Four rotor arms on a drone fold for transport, and each is held straight in flight by this part; that makes 4,000 a year. Take the abutting faces of the hinge as X 0, X toward the rotor, and Y from the tubes' axis toward the hinge pin. The part turns on a 4 mm pin at X 5, Y -15.5, in a slot 8.2 mm wide in the arm's fitting, whose flank lies at Y -12. It must hold behind a tooth on the fixed fitting: the tooth rises from Y -12 at X 0 to Y -16.6 at X -6.5 and ends square at X -12. A coil spring, 4.5 mm across, pushes outward from the flank at X 14.5 and is 5.5 mm long when fitted. Full rotor thrust pulls the part with about 470 N. It should click shut by itself and open with a thumb, in rain and grit.

The pull of 470 N in a small section calls for metal. 6061-T6, milled from plate and anodised, suits a flat profile 8 mm thick.

It is a lever with a hook at one end and a thumb tail at the other. The hook overlaps the tooth by 1.6 mm, and its contact lies within 0.3 mm of the pin's height, so thrust pulls straight through the pin and doesn't turn the hook open. A sloped nose rides up the tooth as the arm closes. The hook has 0.15 mm of play behind the tooth, so that it always drops in.

The weakest section is at the relief behind the hook, 3.7 mm deep. The pull acts 4.35 mm off its middle: 112 MPa in bending plus 16 in tension, less than half of the alloy's yield.

Pressed, the tail lies flat on the arm after 10°. The hook then clears the tooth by about 1.4 mm. A 5.2 mm pocket keeps the spring in place.

The model, in build123d:

```python
"""Fold catch."""

import math
from build123d import *

BLOCK = 24
BLOCK_LONG = 12
CATCH_AT, CATCH_THICK, CATCH_SWING, CATCH_SPRING_X, CATCH_POCKET = (5, -15.5), 8, 10, 14.5, 5.2
TOOTH_Y, HOOK_DEEP, HOOK_PLAY, PIN_BORE = -16.6, 1.6, 0.15, 4.03  # the hook pulls in line with its pin, so that no load opens it


def rod(start, end, d, end_d=None):
    """A cylinder, or a cone, between two points."""
    way = Vector(end) - Vector(start)
    plane = Plane(origin=start, z_dir=way)
    return Solid.make_cone(d / 2, end_d / 2, way.length, plane) if end_d else Solid.make_cylinder(d / 2, way.length, plane)


CATCH_SPRING = (4.5, 0.5, 5.5)
CATCH_SEAT_Y = -BLOCK / 2 - CATCH_SPRING[2]


def catch_outline():
    """The hook lies behind the boom fitting's tooth; pressed, the tail lies flat on the arm fitting."""
    face, (x, y), swing = -BLOCK / 2, CATCH_AT, math.radians(CATCH_SWING)
    hook, bar, tip = -BLOCK_LONG - HOOK_PLAY, TOOTH_Y - 0.1, TOOTH_Y + HOOK_DEEP
    knee, tail = (x + (face - y) * math.tan(swing / 2), face), 26
    with BuildSketch() as outline:
        Polygon((hook, bar), (hook, tip), (hook - 1.2, tip), (hook - 5, -18), (hook - 3, -22), (-4, -22), (x + 4, -19.5), (tail, -19.5),
                (tail, face - (tail - knee[0]) * math.tan(swing)), knee, (1, face), (-5, bar), align=None)
        fillet([outline.vertices().sort_by_distance((u, v, 0))[0] for u, v in ((-5, bar), (x + 4, -19.5))], 1.6)
        with Locations((hook + 1.6, bar)):
            Circle(1.6, mode=Mode.SUBTRACT)
    return outline.sketch


with BuildPart() as catch:
    extrude(catch_outline(), CATCH_THICK / 2, both=True)
    add([rod((*CATCH_AT, -5), (*CATCH_AT, 5), PIN_BORE), rod((CATCH_SPRING_X, -10, 0), (CATCH_SPRING_X, CATCH_SEAT_Y, 0), CATCH_POCKET)], mode=Mode.SUBTRACT)

result = catch.part
```
